This cover closes the top of a training drone's body over its electronics. Heights are from the body's top edge, positions from the body's centre, y toward the nose.

- The body's edge has six flats 160 mm out and 90 mm wide, at 60° steps from +x, flat nose and tail 161 mm out, and four side corners 170 mm out.
- A foam strip, 3 mm wide and 2 mm thick, lies on that edge and seals when squeezed by about a third.
- M3 threaded inserts, flush with the edge's plane, are at (±129.9, ±75) and (±37.1, ±140.2).
- Electronics and looped leads reach 43 mm up, highest near y = -55. A satellite receiver, 48 mm across and 16 mm high, stands at y = 130.
- Satellite and 2.4 GHz signals must pass through.
- Sun, rain, dust (IP64) and rotor wash; taken off for repairs.
- 1,500 a year.

Radio signals rule out metal and carbon, and years of sun rule out plain ABS. ASA keeps its colour outdoors and is moulded in colour, so there is no painting.

The wall is 2.2 mm. Two arched ridges run along the roof over a low skirt with a 4 mm round shoulder. Over the looped leads the roof's underside is more than 50 mm above the body's edge, clear of their 43 mm. The skirt leans by 2° so that it leaves the mould.

Eight screw wells go down through the roof. Their feet stand on the body and hold the rim 1.35 mm above the edge, so the 2 mm foam is squeezed by a third however hard the screws are turned. Each well has a 2.5 mm floor. Its hole is 4 mm for an M3 screw, because two large mouldings of different plastics don't shrink alike. The holes lie inside the foam's line, so a nylon washer, 7 mm across and 0.5 mm thick, goes under each screw's head and keeps rain in the well out of the body.

The part in FreeCAD (millimetres):

```python
"""Canopy. z = 0 lies 28 mm below the body's top edge."""

import math
import FreeCAD as App
import Part
from FreeCAD import Vector

ARMS = 6
ARM_ANGLES = [360 / ARMS * k for k in range(ARMS)]
DRAFT = 1
FINE_DRAFT = 0.6  # only a default here: the screw wells lean by DRAFT
BODY_FLAT_R = 160
BODY_FLAT_W = 90
BODY_CORNER_R = 170
BODY_FILLET = 8
BODY_TOP = 28
RIBS_ALONG = (-38, -12, 12, 38)
RIBS_ACROSS = (84, 112, 140)
GASKET_GAP = 1.35
CANOPY_WALL, CANOPY_SHOULDER = 2.2, 4
CANOPY_RIM = BODY_TOP + GASKET_GAP
CANOPY_RIDGE_X, CANOPY_FOOT_X, CANOPY_EDGE_X = 53, 112, 180
CANOPY_ROWS = [
    (-180, 49, 49, 70, 49, 49, 48),
    (-135, 59, 61, 76, 56, 54, 52),
    (-90, 75, 80, 86, 62, 56, 51),
    (-45, 85, 91, 90, 68, 56, 49),
    (0, 87, 93, 86, 74, 55, 48),
    (45, 82, 88, 74, 78, 53, 46),
    (90, 72, 77, 68, 70, 50, 45),
    (135, 60, 62, 68, 57, 46, 43),
    (180, 46, 46, 68, 45, 43, 42),
]
CANOPY_WELL_D = 8
CANOPY_SEAT = BODY_TOP + 2.5
CANOPY_HOLE = 4  # each screw floats by 1 mm with its washer, as canopy and body don't shrink alike


def polar(radius, angle):
    return radius * math.cos(math.radians(angle)), radius * math.sin(math.radians(angle))


def turned(point, angle):
    """A point of the plan, turned about the origin."""
    c, s = polar(1, angle)
    return point[0] * c - point[1] * s, point[0] * s + point[1] * c


def lean(height, draft=FINE_DRAFT):
    """How far a drafted wall leans over its height."""
    return abs(height) * math.tan(math.radians(draft))


SIDE_BAYS = (30, 150, 210, 330)
END_SCREW = turned((RIBS_ACROSS[-1], RIBS_ALONG[-1]), 60)
CANOPY_SCREWS = [polar(150, a) for a in SIDE_BAYS] + [(i * END_SCREW[0], j * END_SCREW[1]) for i in (-1, 1) for j in (-1, 1)]


def drafted(inset, z0, z1, draft=DRAFT):
    """The body's plan at height z0, carried to z1 with its walls leaning in."""
    wires = [body_outline(inset, z0), body_outline(inset + lean(z1 - z0, draft), z1)]
    return Part.makeLoft(wires, True, True)


def peg(point, diameter, z0, z1, draft=FINE_DRAFT):
    """A drafted round boss or core pin at a point of the plan, with that diameter at its tip, z1, below z0."""
    return Part.makeCone(diameter / 2, diameter / 2 + lean(z1 - z0, draft), z0 - z1, Vector(*point, z1))


def body_outline(inset, z):
    """Six socket faces, a flat nose and tail, and a corner in each side bay."""
    corners = []
    for angle in ARM_ANGLES:
        corners += [turned((BODY_FLAT_R, side * BODY_FLAT_W / 2), angle) for side in (-1, 1)]
        if angle + 30 in SIDE_BAYS:
            corners.append(polar(BODY_CORNER_R, angle + 30))
    corners = [Vector(x, y, z) for x, y in corners]
    normals = []
    for a, b in zip(corners, corners[1:] + corners[:1]):
        along = b - a
        normals.append(Vector(along.y, -along.x, 0).normalize())

    # the corner arcs keep their centres at every inset
    radius = BODY_FILLET - inset
    arcs = []
    for k, corner in enumerate(corners):
        before, after = normals[k - 1], normals[k]
        center = corner - (before + after) * (BODY_FILLET / (1 + before.dot(after)))
        middle = (before + after).normalize()
        arcs.append((center + before * radius, center + middle * radius, center + after * radius))
    edges = []
    for arc, following in zip(arcs, arcs[1:] + arcs[:1]):
        edges.append(Part.Arc(*arc).toShape())
        edges.append(Part.LineSegment(arc[2], following[0]).toShape())
    return Part.Wire(edges)


def canopy_section(row, inset):
    """The roof across the canopy, blended at each of its corners, over a block that reaches under the rim."""
    y, valley, ridge, crease_x, crease, foot, edge = row
    right = [(CANOPY_RIDGE_X - 16, valley), (CANOPY_RIDGE_X, ridge), (crease_x, crease), (CANOPY_FOOT_X, foot), (CANOPY_EDGE_X, edge)]
    corners = [Vector(side * x, y, z - 1.1 * inset) for side in (1, -1) for x, z in right[::-side]]
    poles = [corners[0]]
    for a, b in zip(corners, corners[1:]):
        poles += [(a + b) * 0.5, b]
    spans = len(poles) - 3
    roof = Part.BSplineCurve()
    roof.buildFromPolesMultsKnots(poles, [4] + [1] * (spans - 1) + [4], [float(k) for k in range(spans + 1)], False, 3)
    block = Part.makePolygon([corners[-1], Vector(-CANOPY_EDGE_X, y, BODY_TOP - 5), Vector(CANOPY_EDGE_X, y, BODY_TOP - 5), corners[0]])
    return Part.Wire([roof.toShape(), *block.Edges])


def canopy_form(inset):
    """The canopy's outside, or with an inset the room under it: two arched ridges over a low skirt, with a round shoulder."""
    sections = [canopy_section(row, inset) for row in CANOPY_ROWS]
    form = Part.makeLoft(sections, True, False, False, 8)
    form = form.common(drafted(lean(BODY_TOP, DRAFT) + inset, CANOPY_RIM, CANOPY_RIM + 70, 2))
    roof = max(form.Faces, key=lambda f: f.CenterOfMass.z)
    return form.makeFillet(CANOPY_SHOULDER - inset, roof.Edges)


room = canopy_form(CANOPY_WALL)
room = room.cut([peg(p, CANOPY_WELL_D + 3.2, BODY_TOP + 50, BODY_TOP, DRAFT) for p in CANOPY_SCREWS])

canopy = canopy_form(0).cut(room)
# screw wells stand on the body's bosses and limit the gasket's squeeze
canopy = canopy.fuse([peg(p, CANOPY_WELL_D + 3, CANOPY_RIM, BODY_TOP, DRAFT) for p in CANOPY_SCREWS]).removeSplitter()
canopy = canopy.cut([peg(p, CANOPY_WELL_D, BODY_TOP + 50, CANOPY_SEAT, DRAFT) for p in CANOPY_SCREWS])
canopy = canopy.cut([Part.makeCylinder(CANOPY_HOLE / 2, CANOPY_SEAT - BODY_TOP, Vector(*p, BODY_TOP)) for p in CANOPY_SCREWS])

result = canopy.removeSplitter()
Part.show(result)
```
